A horizontal steel table carries the steering tiller of a pallet stacker. This piece hangs the table on the truck's bulkhead. Zero is the table's underside and the truck's middle.

The table's front edge is 220 wide. Two 8 mm ribs brace it from below, at 70 to 78 either side, and end against your piece down to 136. The bulkhead has four M10 threads, at ±90, 36 and 126 below zero; the screws are M10 × 20 with 16 mm heads. A socket block for the tiller's leads sits on your rear face with two M4 screws at ±48, 106 below.

A 500 N pull on the tiller gives 370 N m about the lower screws. Keep clear of a controller plate that starts 157 below zero and, on the right, 125 from the middle. Quantity: 100 a year.

The pull tries to tear the upper screws out: 370 N m over 90 mm is 4.1 kN, or about 2 kN for each M10, which is a light load for them.

A flat 10 mm plate of S235 spreads this between screws, ribs and table. It is laser-cut, 220 wide like the table's edge and 146 high. That gives the ribs a full landing, leaves 20 below the lower screws' centres and stays 11 above the controller plate.

The four holes are 11, so the welded table can be shifted a little as it is screwed on. With 10 mm of plate, an M10 × 20 screw keeps 10 of thread in the bulkhead. Two M4 threads go straight through for the socket block.

The part in OpenSCAD (millimetres):

```openscad
// Table back. x = 0 is the truck's middle and y is the height above the floor; the table's underside, zero in the brief, lies at y = 881. z = 0 is the face on the bulkhead.

$fn = 96;
eps = 0.01;

SIDES = [-1, 1];
CLEAR_10 = 11;
HOOD_T = 3;
POCKET_Z = 892;
TABLE_TOP = POCKET_Z - HOOD_T;
TABLE_T = 8;

function grid(w, h, x = 0, y = 0) = [for (i = SIDES, j = SIDES) [x + i * w / 2, y + j * h / 2]];

TABLE_SCREWS = grid(180, 90, 0, 800);
TABLE_LOW = TABLE_TOP - TABLE_T;
TABLE_BACK_T = 10;
TILLER_SOCKET_Z = 775;
TILLER_SOCKET_EAR = 48;

// A block between two corners.
module block(x0, x1, y0, y1, z0, z1) {
    translate([x0, y0, z0])
        cube([x1 - x0, y1 - y0, z1 - z0]);
}

// Through holes at these points, up from z = 0.
module holes(d, points, depth) {
    for (p = points)
        translate([p[0], p[1], -eps])
            cylinder(d = d, h = depth + 2 * eps);
}

difference() {
    block(-110, 110, 735, TABLE_LOW, 0, TABLE_BACK_T);
    holes(CLEAR_10, TABLE_SCREWS, TABLE_BACK_T);
    holes(4, [for (s = SIDES) [s * TILLER_SOCKET_EAR, TILLER_SOCKET_Z]], TABLE_BACK_T);
}
```
